In a battery bay with three AA cells side by side, this contact joins the plus pole of one cell to the minus pole of the next and carries 0.4 A, or 1.3 A for a moment. The two cell axes lie 15 mm apart; one cell touches with its 5.1 mm nub, and the other presses through a coil spring, 5 mm across and of 0.45 mm wire, that is soldered on, each with about 4 N. Taking the midpoint between the axes as origin, the bay's end wall has a groove 26.4 mm wide and 0.7 deep, open at the bottom and closed by a roof at +7.4 mm; the roof is 1.5 thick and ends 1.5 behind the groove, at the wall's outer face, with a slot of 4 x 1.1 mm through it above the midpoint, and the contact must stay put when cells are pulled out downward, at 400,000 pieces a year.

The springs do the pressing, so the contact can be a stiff flat plate of cheap steel. It is stamped from 0.4 mm DC01 and nickel plated, so that it solders well and doesn't rust.

The plate is 26 x 14.8 and slides up into the groove with 0.4 of play in width, until it meets the roof. Its corners are rounded by 1.5.

Two dimples, 0.7 high, stand on the cell axes. One gives the nub a definite point of contact. The other is 4.0 across at its foot and fits inside the spring's 4.1 bore, so it centres the spring for soldering.

A tab 3.2 wide and 4 long passes through the slot in the roof. Folded outward on the far side, it lies on the roof for about 1.3 mm, stands out 0.7 past the roof's edge and keeps the contact from coming out with the cells. No lead is soldered here, so the tab has no hole.

The part in CadQuery (millimetres):

```python
"""Bridge contact."""

import math
import cadquery as cq

THIN = 1.5  # inner mouldings
CELL_PITCH = 15
CONTACT_T, CONTACT_H, CONTACT_W, CONTACT_CORNER = 0.4, 14.8, 11, 1.5
DIMPLE_D, DIMPLE_H = 2.6, 0.7
TAG_W = 3.2  # the tab's width
TAB_L, FOLD_R = 4, 0.2  # the bridges' short tag; all are folded over the bay's wall

BRIDGE_W = CONTACT_W + CELL_PITCH

BRIDGE_DIMPLES = [(-CELL_PITCH / 2, 0), (CELL_PITCH / 2, 0)]
FOLD_Y, FOLD_ARC = CONTACT_H / 2 + THIN + 0.03 - FOLD_R, math.pi / 2 * (FOLD_R + CONTACT_T / 2)

# plate, with the tab as far as the fold
plate = (
    cq.Workplane("XY")
    .rect(BRIDGE_W, CONTACT_H)
    .extrude(CONTACT_T)
    .edges("|Z")
    .fillet(CONTACT_CORNER)
    .union(cq.Workplane("XY").box(TAG_W, FOLD_Y, CONTACT_T, centered=(True, False, False)))
)
tab_root = cq.selectors.BoxSelector(
    (-TAG_W, CONTACT_H / 2 - 0.1, -1), (TAG_W, CONTACT_H / 2 + 0.1, 1)
)
plate = plate.edges("|Z").edges(tab_root).fillet(0.3)

# dimples, pressed through from below
cone = cq.Solid.makeCone(DIMPLE_D / 2 + DIMPLE_H, DIMPLE_D / 2, DIMPLE_H)
dimples = cq.Workplane("XY").pushPoints(BRIDGE_DIMPLES).eachpoint(lambda loc: cone.moved(loc))
plate = plate.union(dimples.translate((0, 0, CONTACT_T))).cut(dimples)

# quarter turn over the wall
fold = (
    cq.Workplane("XZ", origin=(0, FOLD_Y, 0))
    .center(0, CONTACT_T / 2)
    .rect(TAG_W, CONTACT_T)
    .revolve(90, (0, -FOLD_R - CONTACT_T / 2), (-1, -FOLD_R - CONTACT_T / 2))
)

# rest of the tab, hanging down
drop = CONTACT_H / 2 + TAB_L - FOLD_Y - FOLD_ARC
tag = (
    cq.Workplane("XZ", origin=(0, FOLD_Y + FOLD_R, -FOLD_R - drop / 2))
    .rect(TAG_W, drop)
    .extrude(-CONTACT_T)
    .edges("|Y")
    .edges("<Z")
    .fillet(1.2)
)

result = plate.union(fold, clean=False).union(tag, clean=False)
```
